Each propeller of our drone has two folding blades. This part holds the upper ends of their pivots.

Datum: the motor's axis, at the level of the blades' upper faces. The hub's centre post, 6.5 mm across, ends at this level. The motor shaft, 2.98 mm across, goes on 2 mm higher. The pivots stand 9.5 mm either side. They are 3 mm thick, and their heads, 4.2 mm across and 0.8 mm thick, begin 1.3 mm above the datum. The blade roots, 7.2 mm across, turn against the part's underside.

At 8,000 rpm a blade of about 3.6 g, centred 53 mm out, pulls with 134 N. About half of that, 70 N, reaches this part at each pivot. Each blade also lifts with 3.3 N.

Four per aircraft: 400,000 a year.

The part is a strap in tension between two pivots, and it spins, so it should be light. Moulded PA6-GF30 does it.

The outline is a slot shape, 26.4 x 7.4 mm. Its round ends are centred on the pivots and just cover the blade roots. It is 2.2 mm thick. At a pivot the weakest section has about 8 mm² left, so 70 N makes 9 MPa.

The pivots pass 3.1 mm holes. Counterbores, 4.4 mm across and 0.9 mm deep, take their heads, which end 0.1 mm under the surface. A 3.2 mm hole in the middle fits over the motor shaft and centres the propeller's top. The upper edge has a 0.4 mm chamfer.

The part in CadQuery (millimetres):

```python
"""Hub plate. The brief's datum, the level of the blades' upper faces, lies at z = 25.8, the plate's underside."""

import cadquery as cq

SHAFT_D = 3
PLATE_Z = (25.8, 28)
PIVOT_R = 9.5
PIVOT_D = 3


def make_hub_plate():
    return (
        cq.Workplane("XY", origin=(0, 0, PLATE_Z[0]))
        .slot2D(2 * PIVOT_R + 7.4, 7.4)
        .extrude(PLATE_Z[1] - PLATE_Z[0])
        .faces(">Z")
        .edges()
        .chamfer(0.4)
        .faces(">Z")
        .workplane(origin=(0, 0, PLATE_Z[1]))
        .hole(SHAFT_D + 0.2)
        .pushPoints([(-PIVOT_R, 0), (PIVOT_R, 0)])
        .cboreHole(PIVOT_D + 0.1, 4.4, 0.9)
    )


result = make_hub_plate()
```
